- Stands inside a pump's bell-shaped rotor and holds its magnets, motor and upper touchdown bearing on one axis.
- Datum: base floor, z = 0. Base bore: radius 62.05, below z = 0. Six M6 taps: radius 70, from 30°.
- Fitted from below, outside radii: magnet 51.545 (z 6–26); carrier 51.225 (26–58); motor 51.295 (58–88); carrier 51.225 (88–120); magnet 51.045 (120–164), its coils up to z = 170 within radius 42.5.
- Key rod: diameter 4, radius 46.5, at 135°, z 6–176.
- Bearing: 68 outside, z 173–185, in a 0.5 ribbon, under a 2 mm spring. Its retainer has four M4 screws at radius 39, from 0°.
- Lower retainer: spigot radius 51.495, z −12 to −4; four M5 screws at radius 57, from 22.5°.
- Rotor, from z = 8 up: bore radius 93, narrowing to 60 by z = 131; 60 up to z = 178, with a 6 mm fillet in that corner; then 45.
- Side load 94 N; base at 70 °C; corrosive gas outside.
- 500 a year.

All but the bearing slides in from below, so the bore narrows upward: radii of 51.5, 51.25 and 51. Each steel stack passes the wider seats freely and grips only in its own, by 0.045 mm, once the warmed column cools. Short tapers lead from seat to seat.

Aluminium 6061, nickel plated, carries the motor's heat to the base. It also grows more than steel: at 70 °C about 0.028 mm of the grip is lost and 0.017 remains.

The outside radius of 59 leaves 1 mm to the rotor and a wall of at least 7.5 mm. At the top, a boss of radius 43.5 holds the bearing's ribbon in a bore of radius 34.5, over a 2 mm lip. At the foot, a spigot of radius 62 centres the column, and a flange 10 mm thick takes the six screws.

It is turned from both ends. The magnets' and bearing's seats are then bored in one set-up, so they share one axis.

CAD program (build123d, mm):

```python
"""Column. The base floor, z = 0 in the brief, lies at z = 100 here. Angles run from -y toward +x."""

from collections import namedtuple
from build123d import *

PITCH = {3: 0.5, 4: 0.7, 5: 0.8, 6: 1, 8: 1.25, 10: 1.5, 12: 1.75}
CLEAR = {3: 3.4, 4: 4.5, 5: 5.5, 6: 6.6, 8: 9, 10: 11, 12: 13}
Screws = namedtuple("Screws", "m length r angles")


def spaced(count, start=0):
    return [start + 360 * k / count for k in range(count)]


SEAT_STEP = 0.5
LEAD_IN = 1.5
COLUMN_Z, COLUMN_SHOULDER_Z, COLUMN_TOP, COLUMN_FLANGE_T = 88, 276, 287, 10
COLUMN_R = 59
COLUMN_FOOT_R = 62
COLUMN_FLANGE_R = 77
BOSS_R = 43.5
COLUMN_SCREWS = Screws(6, 20, 70, spaced(6, 30))
STACK_R, MOTOR_R = (51.5, 51), 51.25  # the bore narrows upward, so each stack slides freely up to its seat
RADIAL_H, CARRIER_H, MOTOR_H, MOTOR_Z = (20, 44), 32, 30, 158
RADIAL_Z = [MOTOR_Z - CARRIER_H - RADIAL_H[0], MOTOR_Z + MOTOR_H + CARRIER_H]
BACK_R = 43
KEY_A = 135
KEY_R = 46.5
KEY_HOLE = 4.1
UPPER_BEARING = (45, 68, 12)
RIBBON_T = 0.5
BEARING_SPRING = (31, 34, 2)
RETAINER_T, RETAINER_SCREWS = 2, Screws(4, 8, 39, spaced(4))
FOOT_T = 8
FOOT_SCREWS = Screws(5, 20, 57, spaced(4, 22.5))
FLOOR_Z = 100
FLIP = Rot(180, 0, 0)


def polar(r, angles, z=0):
    """Upright places round the axis."""
    return [Rot(0, 0, a) * Pos(0, -r, z) for a in angles]


def circle_of(screws, z=0, down=False):
    """Places of a ring of screws; heads point up, or down."""
    return [place * FLIP if down else place for place in polar(screws.r, screws.angles, z)]


def tap_depths(m, thread):
    """Depth of the full thread and of the core drill's full diameter."""
    return thread, thread + 2 * PITCH[m]


def section(outside, inside=None):
    """The half section of a turned piece, solid if it has no inside profile."""
    points = outside + (inside or [(0, outside[0][1]), (0, outside[-1][1])])[::-1]
    with BuildSketch() as sketch:
        with BuildLine():
            Polyline([p[:2] for p in points], close=True)
        make_face()
        for r, z, radius in [p for p in points if len(p) == 3]:
            fillet(sketch.vertices().sort_by_distance((r, z, 0))[0], radius)
    return Plane.XZ * sketch.sketch.face()


def straight(r, z0, z1):
    return [(r, z0), (r, z1)]


def blind_hole(d, depth):
    """Profile of a drilled hole under z = 0."""
    return [(0, -depth - 0.3 * d), (d / 2, -depth)]


def tapped_hole(m, thread):
    """A blind tapped hole under z = 0, to be subtracted."""
    core, (thread, drilled) = m - PITCH[m], tap_depths(m, thread)
    return Solid.revolve(section(blind_hole(core, drilled) + [(core / 2, -thread), (m / 2, -thread), (m / 2, 0)], [(0, 0)]), 360, Axis.Z)


def thread_for(screws, grip):
    """Thread depth for screws that pass through so much."""
    return screws.length - grip + 2 * PITCH[screws.m]


BEARING_Z, STACK_TOP = COLUMN_TOP - BEARING_SPRING[2] - UPPER_BEARING[2], RADIAL_Z[1] + RADIAL_H[1]
BEARING_LIP_R, LIP_Z = BEARING_SPRING[0], BEARING_Z - 2
COLUMN_OUTSIDE = (straight(COLUMN_FOOT_R, COLUMN_Z, FLOOR_Z) + straight(COLUMN_FLANGE_R, FLOOR_Z, FLOOR_Z + COLUMN_FLANGE_T)
                  + [(COLUMN_R, FLOOR_Z + COLUMN_FLANGE_T, 3), (COLUMN_R, COLUMN_SHOULDER_Z - 3), (COLUMN_R - 3, COLUMN_SHOULDER_Z)]
                  + straight(BOSS_R, COLUMN_SHOULDER_Z, COLUMN_TOP))
COLUMN_INSIDE = ([(STACK_R[0] + SEAT_STEP, COLUMN_Z)] + straight(STACK_R[0], COLUMN_Z + LEAD_IN, MOTOR_Z - CARRIER_H)
                 + straight(MOTOR_R, MOTOR_Z - CARRIER_H + LEAD_IN, RADIAL_Z[1]) + straight(STACK_R[1], RADIAL_Z[1] + LEAD_IN, STACK_TOP)
                 + straight(BACK_R, STACK_TOP, LIP_Z) + straight(BEARING_LIP_R, LIP_Z, BEARING_Z)
                 + straight(UPPER_BEARING[1] / 2 + RIBBON_T, BEARING_Z, COLUMN_TOP))
FOOT_THREAD, RETAINER_THREAD = thread_for(FOOT_SCREWS, FOOT_T), thread_for(RETAINER_SCREWS, RETAINER_T)
KEY = polar(KEY_R, [KEY_A])[0]

with BuildPart() as column:
    revolve(section(COLUMN_OUTSIDE, COLUMN_INSIDE), Axis.Z)
    with Locations(circle_of(COLUMN_SCREWS, FLOOR_Z)):
        Hole(CLEAR[COLUMN_SCREWS.m] / 2)
    with Locations(KEY):
        Hole(KEY_HOLE / 2, COLUMN_TOP)
    with Locations(circle_of(FOOT_SCREWS, COLUMN_Z, down=True)):
        add(tapped_hole(FOOT_SCREWS.m, FOOT_THREAD), mode=Mode.SUBTRACT)
    with Locations(circle_of(RETAINER_SCREWS, COLUMN_TOP)):
        add(tapped_hole(RETAINER_SCREWS.m, RETAINER_THREAD), mode=Mode.SUBTRACT)

result = column.part
```
